Design the hub of a drive wheel for a restaurant robot; 600 are needed a year. It carries a rubber tread 28 mm wide, 90 mm inside and 106 mm outside, flush with the hub's inboard face. That face seats on a 16 mm axle collar. From there the axle is 11.97 mm thick for 19.5 mm, carries a 4 mm parallel key, 12 mm long with round ends, that stands out 1.5 mm, and ends in an M4 thread for a screw with a head 4 mm high and a washer 18 mm across and 3 mm thick. Nothing may stand out beyond the tread's width. The wheel carries up to 650 N and 3.2 N m on tile that is sometimes wet, and the whole robot should be light.

Aluminium 6061-T6 keeps the wheel light and does not rust on wet floors. The hub is round, so it is turned from bar, with rim, inner face and bore cut in one chucking so that the tread runs true.

The web is 20 mm thick, 0.5 mm more than the axle's seat, so the washer clamps the hub against the collar. Outside it, a recess 76 mm across and 8 mm deep takes washer and screw head, which need 7 mm. The rim round the recess is 7 mm thick.

A groove 8 mm wide and 2 mm deep keys the tread as well as the bond. It lies over the web, so it does not thin the overhanging rim. The 4 mm keyway is broached 1.8 mm deep; at peak torque the key presses with 533 N / (8 x 1.5 mm) = 44 MPa. Six 14 mm holes lighten the web.

The part in build123d (millimetres):

```python
"""Wheel hub."""

import math
from build123d import *

WHEEL_W = 28
HUB_D = 90
HUB_L = 20
HUB_RECESS_D = 76
HUB_HOLE_D, HUB_HOLE_R, HUB_GROOVE = 14, 26, (8, 2)
AXLE_D = 12
KEY = 4
KEYWAY = 1.8
ABOVE = (Align.CENTER, Align.CENTER, Align.MIN)


def circle(radius, count, start=0):
    return [(radius * math.cos(a), radius * math.sin(a)) for a in (math.radians(start + 360 * k / count) for k in range(count))]


HUB_HOLES = circle(HUB_HOLE_R, 6)

with BuildPart() as hub:
    Cylinder(HUB_D / 2, WHEEL_W, align=ABOVE)
    with Locations((0, 0, WHEEL_W)):
        CounterBoreHole(AXLE_D / 2, HUB_RECESS_D / 2, WHEEL_W - HUB_L)
    chamfer(hub.edges().group_by(Axis.Z)[0].sort_by(SortBy.RADIUS)[0], 0.3)
    with BuildSketch(Plane.XZ):
        with Locations((HUB_D / 2, WHEEL_W / 2)):
            Rectangle(2 * HUB_GROOVE[1], HUB_GROOVE[0])  # keys the tread
    revolve(mode=Mode.SUBTRACT)
    Box(KEY, AXLE_D / 2 + KEYWAY, WHEEL_W, align=(Align.CENTER, Align.MIN, Align.MIN), mode=Mode.SUBTRACT)
    with Locations(*HUB_HOLES):
        Hole(HUB_HOLE_D / 2)

result = hub.part
```
